One shaft carries the gear wheel in a pool robot's dry pod and the impeller in the water above it. It turns at 2,100 rpm with 0.08 N m, at most 0.16.

Along the shaft, from the lower bearing's lower face:
- 0 to 5: bearing 625, bore 5
- 5.6 to 13: plastic gear wheel, fitted from below
- 15 to 21: bearing 607, bore 7, fitted from above
- 23 to 37: two rubber lip seals for a 6 mm shaft
- 52.5 to 69.5: plastic impeller hub, 5.1 mm bore with a flat, on a 0.5 mm shim
- above it: a 1 mm washer with a 4.3 mm hole and an M4 lock nut, 5 mm high
- 78.5: casing roof

The nut gets 0.5 N m and must not crush the hub. The impeller may push sideways with 4 N. The water is chlorinated and carries fine grit to the seals. Yearly need: 50,000.

Chlorinated water calls for 316 stainless. It is soft, and grit under a seal's lip would soon cut a groove, so the seals' track is hard chromed. Bearings and seals need to run true to each other, so both journals and the track are ground in one set-up after turning.

The steps follow the assembly. A 9 mm collar from 13 to 15 mm stops the gear wheel from below and the upper bearing from above. That bearing has to pass the seals' track, which at 6 mm is thinner than its 7 mm bore. The shaft then goes up through the seals. Its step from 5 to 6 mm has a chamfer of only 0.2 mm and would catch their lips, so a tapered sleeve over the thread and the impeller's seat has to lead it through.

Milled flats drive gear and impeller. The impeller's seat ends 0.1 mm below the hub's top. An overtightened nut then brings the washer down on the steel step, and the hub is squeezed no further. The 3 mm relief under the thread is the weakest section: 0.5 N m pulls with about 625 N, or 88 MPa of tension, and twists it as well.

Sideways, 4 N at 43 mm beyond the upper bearing bends the 6 mm track with 8 MPa. The shaft ends at 77 mm, 1.5 mm under the roof.

CAD program (CadQuery, mm):

```python
"""Pump shaft, upright; the lower bearing's lower face, the brief's 0, lies at z = 94. The seals' track is hard chromed, and thinner than the bore of the bearing that passes it. The gear's seat is knurled; the knurl is not drawn."""

import cadquery as cq

IMPELLER_Z = 146.5
IMPELLER_TOP = 163.5
SHIM_T = 0.5
LOWER_BEARING = (5, 16, 5)
UPPER_BEARING = (7, 19, 6)
LIP_SEAL = (6, 16, 7)
LOWER_Z = 94
COLLAR_FROM = 107
UPPER_Z = 109
UPPER_TOP = UPPER_Z + UPPER_BEARING[2]
SHAFT_BAR, GEAR_SEAT, GEAR_FLAT, IMPELLER_SEAT, IMPELLER_FLAT = 9, 7, 2.8, 5, 2.1
THREAD_D = 4
THREAD_CHAMFER = 0.5
SHAFT_TOP = 171

GEAR_SEAT_Z, SHAFT_CHAMFER, TRACK_CHAMFER = LOWER_Z + LOWER_BEARING[2], 0.3, 0.2
LOWER_JOURNAL, UPPER_JOURNAL = LOWER_BEARING[0] + 0.006, UPPER_BEARING[0] + 0.006
SEAL_TRACK = LIP_SEAL[0]
SHOULDER_Z, RELIEF_Z, RELIEF_D, RELIEF_W = IMPELLER_Z - SHIM_T, IMPELLER_TOP - 0.1, 3, 1.5  # a nut that is overtightened stops on the step under the relief
THREAD_Z = RELIEF_Z + RELIEF_W
SHAFT_STEPS = [(LOWER_JOURNAL, LOWER_Z), (GEAR_SEAT, GEAR_SEAT_Z), (SHAFT_BAR, COLLAR_FROM), (UPPER_JOURNAL, UPPER_Z), (SEAL_TRACK, UPPER_TOP),
               (IMPELLER_SEAT, SHOULDER_Z), (RELIEF_D, RELIEF_Z), (THREAD_D, THREAD_Z)]  # diameter, from

c = SHAFT_CHAMFER
profile = [(0, LOWER_Z)]
for (d, start), end in zip(SHAFT_STEPS, [z for _, z in SHAFT_STEPS[1:]] + [SHAFT_TOP]):
    profile += [(d / 2, start), (d / 2, end)]
profile.append((0, SHAFT_TOP))
shaft = cq.Workplane("XZ").polyline(profile).close().revolve(360, (0, 0), (0, 1))

for d, z, size in ((LOWER_JOURNAL, LOWER_Z, c), (GEAR_SEAT, GEAR_SEAT_Z, c), (UPPER_JOURNAL, UPPER_TOP, c), (SEAL_TRACK, SHOULDER_Z, TRACK_CHAMFER), (THREAD_D, SHAFT_TOP, THREAD_CHAMFER)):  # lead-ins
    shaft = (
        shaft.edges("%CIRCLE")
        .filter(lambda e: abs(e.radius() - d / 2) < 0.001 and abs(e.Center().z - z) < 0.001)
        .chamfer(size)
    )

for flat, z0, z1 in ((GEAR_FLAT, GEAR_SEAT_Z, COLLAR_FROM), (IMPELLER_FLAT, SHOULDER_Z, THREAD_Z)):
    shaft = shaft.cut(
        cq.Workplane("XY", origin=(flat, 0, z0)).box(SHAFT_BAR - flat, SHAFT_BAR, z1 - z0, centered=(False, True, False))
    )

result = shaft
```
